- A drone measures airspeed through a small port in its nose. The port needs support behind the thin skin.
- Datum: the nose's foremost point; distances run aft from it.
- Port: aluminium, axis level and 6 mm below the datum, where the seam of the two nose shells starts. Over the next 11 mm aft the seam dips by up to 0.34 mm. It is 7.4 mm across from 0.5 to 10.5 mm aft, then a 4 mm nipple to 18.5 mm.
- Skin: PC, 1.4 mm thick, sharply rounded, with a 7.5 mm hole for the port. The port belongs to the lower shell, which is closed by the upper one later.
- Free room: 20 mm aft; nothing above the seam.
- Load: 20 N in any direction from a knock or a tug on the hose.
- Rain and dust outside. Eighty a year.

The skin would hold the port by 1.4 mm of edge, so a tug on the hose could tilt it. The boss has to add length along the port.

It is a block 24 mm wide and 11 mm high, with a 7.7 mm bore. Its rear face is 11 mm behind the nose tip, just past the end of the port's thick part. The nipple stays free for the hose.

The front is shaped to the inside of the nose, less 0.12 mm for glue. That face is strongly curved, so the piece is powder-printed in PA12 rather than cut from a block. Centred on the port, an 11 mm height ends 0.5 mm below the datum, and still 0.16 mm below the seam where that dips most. The boss can then be bonded into the lower shell and does not foul the upper one. The extra width gives glue area where there is room for it.

The model, in build123d:

```python
"""Pitot boss. Backs the thin nose round the pitot port.
y runs aft and z up; the nose's foremost point is at x 0, y 22, z 331."""

from math import atan, copysign, cos, exp, sin, sqrt
from types import SimpleNamespace
from build123d import *

SHELL = 1.4
BOND = 0.12  # glue line on curved faces
HULL = SimpleNamespace(
    rows=[(22, 0, 331, 331, 331), (52, 60, 371, 298, 331), (150, 107, 417, 268, 334), (260, 134, 466, 242, 341),
          (400, 154, 504, 207, 356), (560, 168, 523, 175, 375), (720, 172, 525, 155, 391), (880, 164, 514, 154, 401),
          (1040, 147, 497, 171, 403), (1200, 127, 482, 196, 399), (1360, 108, 470, 220, 386), (1520, 90, 452, 239, 365),
          (1650, 72, 431, 253, 345), (1742, 55, 408, 265, 331)],
    # y, fullness of the back, lean of the flanks: the chine grows from y 500 until just past amidships, and runs on to the rear wing
    chine=[(500, 0.66, 0.03), (950, 0.56, 0.15)], flanks=(0.7, 0.9), belly=0.8, band=3.5, sections=60)
PITOT_Z = 325
PITOT_D = 7.4
PITOT_BOSS = (24, 33, 11)  # width, last y, height


def between(rows, t, knots=None):
    """The row at t on a smooth curve through the rows."""
    knots = knots or [r[0] for r in rows]
    k = min(sum((t - v) * (knots[-1] - knots[0]) > 0 for v in knots[1:]), len(rows) - 2)

    def rate(i, j):
        a = min(max(i - 1, 0), len(rows) - 3)
        (p, q, r), (u, v, w) = knots[a:a + 3], (row[j] for row in rows[a:a + 3])
        return (v - u) / (q - p) + ((w - v) / (r - q) - (v - u) / (q - p)) / (r - p) * (2 * knots[i] - p - q)

    h = knots[k + 1] - knots[k]
    s = (t - knots[k]) / h
    return [(1 + 2 * s) * (1 - s) ** 2 * rows[k][j] + s * (1 - s) ** 2 * h * rate(k, j) + s * s * (3 - 2 * s) * rows[k + 1][j] + s * s * (s - 1) * h * rate(k + 1, j)
            for j in range(1, len(rows[0]))]


def steps(a, b, n):
    return [a + (b - a) * k / (n - 1) for k in range(n)]


def closed(*curves):
    """A wire of Bezier curves, joined by straight lines where they don't meet."""
    edges = []
    for poles, after in zip(curves, curves[1:] + curves[:1]):
        edges.append(Edge.make_bezier(*map(Vector, poles)) if len(poles) > 2 else Edge.make_line(*poles))
        if (Vector(poles[-1]) - Vector(after[0])).length > 1e-6:
            edges.append(Edge.make_line(poles[-1], after[0]))
    return Wire(edges)


def station(form, y, wall=0.0):
    """Half width, top, bottom and widest line of a fuselage or pod at y, wall inside its skin."""
    nose, way = form.rows[0][0], copysign(1, form.rows[1][0] - form.rows[0][0])
    knots = [sqrt(abs(r[0] - nose)) for r in form.rows]
    row = lambda d: between(form.rows, sqrt(max(d, 0)), knots)
    depth = (y - nose) * way
    sizes = row(depth)
    for j, out in enumerate((1, 1, -1) if wall else ()):
        lean = 0
        for _ in range(6):
            d = max(depth - wall * sin(lean), 0.002)
            lean = atan(out * (row(d + 0.001)[j] - row(d - 0.001)[j]) / 0.002)
        sizes[j] = row(depth - wall * sin(lean))[j] - out * wall * cos(lean)
    return sizes


def band(form, y):
    """The wall stands upright this far to each side of the seam, where its flange is routed off."""
    return form.band * (1 - exp(-abs(y - form.rows[0][0]) / 2) * 0.8)


def arch(form, y, side, wall=0.0, sizes=None):
    """Poles (x, z) of the back (side 1) or belly (side -1) at y."""
    half, top, bottom, mid = sizes or station(form, y, wall)
    (y0, crown0, lean0), (y1, crown1, lean1) = form.chine
    t = min(max((y - y0) / (y1 - y0), 0), 1)
    t = t * t * (3 - 2 * t)
    mid += side * band(form, y)
    high, flank, crown = (top - mid, form.flanks[0], crown0 + (crown1 - crown0) * t) if side > 0 else (bottom - mid, form.flanks[1], form.belly)
    right = [(half, mid), (half - (lean0 + (lean1 - lean0) * t) * flank * abs(high), mid + flank * high), (crown * half, mid + (1.6 - flank / 2) * high)]
    return right + [(-x, z) for x, z in right[::-1]]


def stations(form, wall=0.0, past=0.0):
    nose, tail = form.rows[0][0], form.rows[-1][0]
    first, length = wall + 0.25, abs(tail - nose) + past
    return [nose + copysign(first + (length - first) * 1.08 * t ** 3 / (t * t + 0.08), tail - nose) for t in steps(0, 1, form.sections)]


def body(form, wall=0.0, ys=None, past=0.0):
    """The whole of a fuselage or pod, wall inside its skin."""
    ring = lambda y: closed(*([(x, y, z) for x, z in arch(form, y, side, wall)][::side] for side in (1, -1)))
    return Solid.make_loft([ring(y) for y in ys or stations(form, wall, past)])


width, end, high = PITOT_BOSS
with BuildPart() as part:
    with BuildSketch(Plane.XZ.offset(-end)):
        with Locations((0, PITOT_Z)):
            RectangleRounded(width, high, 2)
            Circle(PITOT_D / 2 + 0.15, mode=Mode.SUBTRACT)
    extrude(amount=20)
    add(body(HULL, SHELL + BOND, stations(HULL, SHELL + BOND)[:9]), mode=Mode.INTERSECT)

result = part.part
```
